- Base of a two-finger gripper: it joins actuator and finger frame to a robot's tool flange.
- Datum: the flange face and its axis, z toward the fingers.
- Flange, ISO 9409-1-50-4-M6: 63 mm rim, 31.5 mm H7 bore that is open behind as far as a circuit board at z = −31 mm, four M6 on a 50 mm circle at 45°, and a 6 mm dowel hole at 25 mm radius on −y.
- Actuator: 28 mm body, 32 mm long to a shoulder with a 16 mm nose and M2.5 threads at (±5, ±10.5). It pulls its rod in with 900 N to grip. Its 2.5 mm lead leaves the body's side toward −x, 5 mm behind the shoulder.
- Finger frame: two bars, 17 × 7 mm, at y = ±20, each with M3 threads at x = ±4.5 in its end.
- Keep the hand short: bars no more than 12 mm from the flange.
- 60 a year.

The flange's open bore can swallow most of the actuator, so the palm is a 10 mm disc with the actuator pushed in from behind. A 28.1 mm bore stops at z = 7 mm and leaves a 3 mm web with a 16.5 mm hole for the nose. 25 mm of the actuator then lie inside the flange, and end 6 mm short of the circuit board.

In gripping, the actuator's shoulder presses against this web, so its four small screws do not carry the 900 N. The web's shear is 900 / (π × 28.1 × 3) = 3.4 MPa.

A spigot of 31.46 mm, 4 mm long, centres the palm in the flange, and a pressed dowel sets its angle. The M6 heads sink into counterbores 6 mm deep. The bars' M3 screws are countersunk from behind, so the face on the flange stays flat. A 4 mm slot lets the lead out there.

Disc, bore and spigot are turned from 6061.

CAD program (FreeCAD, mm):

```python
"""Palm."""

import FreeCAD as App
import Part
from FreeCAD import Vector
from math import cos, radians, sin


def polar(pcd, count, start=0):
    return [(pcd / 2 * cos(radians(start + 360 * k / count)), pcd / 2 * sin(radians(start + 360 * k / count))) for k in range(count)]


def corners(dx, dy, x=0, y=0):
    return [(x + i * dx / 2, y + j * dy / 2) for i in (-1, 1) for j in (-1, 1)]


FIT = 0.04
PRESSED = -0.02
ISO_RIM, ISO_PILOT, ISO_SCREWS, ISO_DOWEL = 63, 31.5, polar(50, 4, 45), [(25, 0)]
GRIPPER_TURN = 90
PALM_T = 10
ACTUATOR_D, ACTUATOR_Z, NOSE_D, LEAD_SLOT = 28, (-25, 7, 27), 16, 4  # z of its tail, shoulder and nose
SPACER_Y = 20
ORIGIN, X_DIR, Z_DIR = Vector(0, 0, 0), Vector(1, 0, 0), Vector(0, 0, 1)


def disc(d, z0, z1, at):
    """Round bosses or holes from z0 to z1."""
    return [Part.makeCylinder(d / 2, z1 - z0, Vector(x, y, z0)) for x, y in at]


def chamfered(profile):
    """A turned section: (diameter, z) or (diameter, z, chamfer) at each corner."""
    points, out = [Vector(p[0] / 2, 0, p[1]) for p in profile], []
    for k, (p, corner) in enumerate(zip(points, profile)):
        out += [p + (points[(k + way) % len(points)] - p).normalize() * corner[2] for way in (-1, 1)] if len(corner) > 2 else [p]
    return out


def turned(profile):
    points = chamfered(profile)
    return Part.Face(Part.makePolygon(points + points[:1])).revolve(ORIGIN, Z_DIR, 360)


CLEAR = {2: 2.4, 2.5: 2.9, 3: 3.4, 4: 4.5, 5: 5.5, 6: 6.6, 8: 9}


def sunk(m, places, depth):
    """Holes for ISO 10642 screws whose heads lie at these places."""
    cone = turned([(0, 1), (2.24 * m, 1), (2.24 * m, 0), (CLEAR[m], CLEAR[m] / 2 - 1.12 * m), (CLEAR[m], -depth), (0, -depth)])
    return [cone.transformed(place.toMatrix()) for place in places]


ACTUATOR_SCREWS, SPACER_SCREWS = corners(10, 21), corners(9, 2 * SPACER_Y)


def palm_section():
    return [(ACTUATOR_D + 0.1, -4, 0.3), (ISO_PILOT - FIT, -4, 0.5), (ISO_PILOT - FIT, 0), (ISO_RIM + 1, 0, 0.5), (ISO_RIM + 1, PALM_T, 0.5), (NOSE_D + 0.5, PALM_T, 0.4),
            (NOSE_D + 0.5, ACTUATOR_Z[1]), (ACTUATOR_D + 0.1, ACTUATOR_Z[1])]


palm = turned(palm_section())
cuts = disc(CLEAR[6], 0, PALM_T, ISO_SCREWS)
cuts += disc(10.5, 4, PALM_T, ISO_SCREWS)
cuts += [hole.rotated(ORIGIN, Z_DIR, -GRIPPER_TURN) for hole in disc(6 + PRESSED, 0, PALM_T, ISO_DOWEL)]
cuts += disc(CLEAR[2.5], ACTUATOR_Z[1], PALM_T, ACTUATOR_SCREWS)
cuts.append(Part.makeBox(ISO_RIM, LEAD_SLOT, LEAD_SLOT + 4, Vector(-ISO_RIM, -LEAD_SLOT / 2, -4)))  # the actuator's lead leaves here
cuts += sunk(3, [App.Placement(Vector(x, y, 0), App.Rotation(X_DIR, 180)) for x, y in SPACER_SCREWS], PALM_T)
for tool in cuts:
    palm = palm.cut(tool)

result = palm.removeSplitter()
Part.show(result)
```
